- Job: one of four corner posts that carry a palletizing robot on its pedestal.
- Heights from the floor: the post stands on a foot plate whose upper face is at 15 mm, and carries a top plate whose underside is at 681 mm.
- Rails 80 mm square meet two adjacent faces, centred on the post, at heights of 160 and 641 mm. Gussets 10 mm thick stand in its corners with the rails and the foot plate.
- Worst load on one post: 25 kN along it, together with 3.3 kN sideways at the top, along the post's diagonal. Top and foot are held against tilting.
- Indoors, hosed down, with paint dust.
- 1,600 a year.

The post has to fill 681 − 15 = 666 mm and offer flat faces to rails from two sides. Square tube does both with two saw cuts, and S235 welds without trouble.

I take 100 x 100 x 6 mm. It is 10 mm wider than the rail on each side. Its corners are rounded to 12 mm, so the flat is 76 mm wide and the rail's flanks stand 2 mm past it; the gap there is under 0.2 mm, and a fillet weld still takes, with its toe on the curve. Its section is about 2,160 mm², so 25 kN gives 12 MPa. The side force bends it over half its length: 2.3 kN × 333 mm / 62,000 mm³ is 12 MPa about each axis, or about 25 MPa at a corner, and 37 MPa with the load from above. That is low for S235, and stiffness under a swinging arm is welcome.

Both ends are closed by welding, so a 6 mm hole through one wall at mid-length lets the hot air out. Left open, it would let in water from the hose, which could stand 330 mm deep in the post and rust its bare inside. So the hole is welded shut once the frame has cooled, before it is painted. The post is painted with the finished frame.

The part in build123d (millimetres):

```python
"""Pedestal leg. z = 0 is at its mid-length, 348 mm above the floor, and z points up."""

import math
from typing import NamedTuple
from build123d import *

PEDESTAL_HEIGHT = 700
PITCH = {3: 0.5, 4: 0.7, 5: 0.8, 6: 1, 8: 1.25, 10: 1.5, 12: 1.75, 14: 1, 16: 2, 18: 1.5, 24: 2}
TOP_THICK = 20
SEAT_DEEP = 1
LEG = 100
LEG_WALL = 6
FOOT_THICK = 15
TOP_UNDER = PEDESTAL_HEIGHT + SEAT_DEEP - TOP_THICK


def at(plane, u, v, w=0):
    return Plane(plane.from_local_coords((u, v, w)), x_dir=plane.x_dir, z_dir=plane.z_dir)


def outline(shape, grow=0.0):
    """A sketch: a circle of that radius, or a polygon of corners (u, v) and rounded corners (u, v, radius), grown all round."""
    if not isinstance(shape, list):
        return Face(Wire.make_circle(shape + grow))
    points = [Vector(c[0], c[1]) for c in shape]
    hand = math.copysign(1, sum(points[k - 1].cross(p).Z for k, p in enumerate(points)))
    bends = []
    for k, p in enumerate(points):
        a, b = (points[k - 1] - p).normalized(), (points[(k + 1) % len(points)] - p).normalized()
        half, middle, convex = math.acos(a.dot(b)) / 2, (a + b).normalized(), hand * math.copysign(1, b.cross(a).Z)
        p = p - middle * (convex * grow / math.sin(half))
        r = shape[k][2] + convex * grow if len(shape[k]) > 2 and shape[k][2] else 0
        bends.append([p + a * (r / math.tan(half)), p + middle * (r / math.sin(half) - r), p + b * (r / math.tan(half))] if r > 0 else [p])
    edges = []
    for k, bend in enumerate(bends):
        if (bends[k - 1][-1] - bend[0]).length > 1e-6:
            edges.append(Edge.make_line(bends[k - 1][-1], bend[0]))
        if len(bend) > 1:
            edges.append(Edge.make_three_point_arc(*bend))
    return Face(Wire(edges))


def spin(profile, plane=Plane.XY, mode=Mode.ADD):
    """Revolves corners (radius, height) about the plane's normal."""
    through = Plane(plane.origin, x_dir=plane.x_dir, z_dir=-plane.y_dir)
    return revolve(through * outline(list(profile)), Axis(plane.origin, plane.z_dir), mode=mode)


class Holes(NamedTuple):
    """A pattern of holes in a face whose normal points out of the metal."""
    face: Plane
    spots: list
    d: float
    depth: float
    kind: str = "drilled"  # or reamed, tapped (blind), tapped through, flat
    sink: tuple = None  # a counterbore's diameter and depth
    fine: float = None  # a fine thread's pitch

    @property
    def pitch(self):
        return self.fine or PITCH[self.d]

    @property
    def core(self):
        return round(self.d - self.pitch, 1) if "tapped" in self.kind else self.d

    @property
    def drilled(self):
        return self.depth + 2.5 * self.pitch if self.kind == "tapped" else self.depth

    def seats(self, frame, lift=0):
        """Where the heads of its screws bear."""
        return [frame * self.face.location * Pos(u, v, lift - (self.sink[1] if self.sink else 0)) for u, v in self.spots]


def drill(*patterns):
    for h in patterns:
        profile = [(0, 0), (h.sink[0] / 2, 0), (h.sink[0] / 2, -h.sink[1]), (h.d / 2, -h.sink[1])] if h.sink else [(0, 0), (h.d / 2, 0)]
        profile += [(h.d / 2, -h.depth)]
        if h.kind == "tapped":
            profile += [(h.core / 2, -h.depth), (h.core / 2, -h.drilled), (0, -h.drilled - h.core / 2 / math.tan(math.radians(59)))]
        else:
            profile += [(0, -h.depth)]
        hole = spin(profile, mode=Mode.PRIVATE).solid()
        add([hole.moved(at(h.face, u, v).location) for u, v in h.spots], mode=Mode.SUBTRACT)


CENTRE = [(0, 0)]
LEG_LONG = TOP_UNDER - FOOT_THICK


def tube_vent(size, wall):
    return Holes(Plane.YZ.offset(size / 2), CENTRE, 6, wall)  # for welding; it is welded shut once the frame has cooled


size = LEG
wall = LEG_WALL
length = LEG_LONG

with BuildPart() as tube:
    with BuildSketch():
        RectangleRounded(size, size, 2 * wall)
        RectangleRounded(size - 2 * wall, size - 2 * wall, wall, mode=Mode.SUBTRACT)
    extrude(amount=length / 2, both=True)
    drill(tube_vent(size, wall))

result = tube.part
```
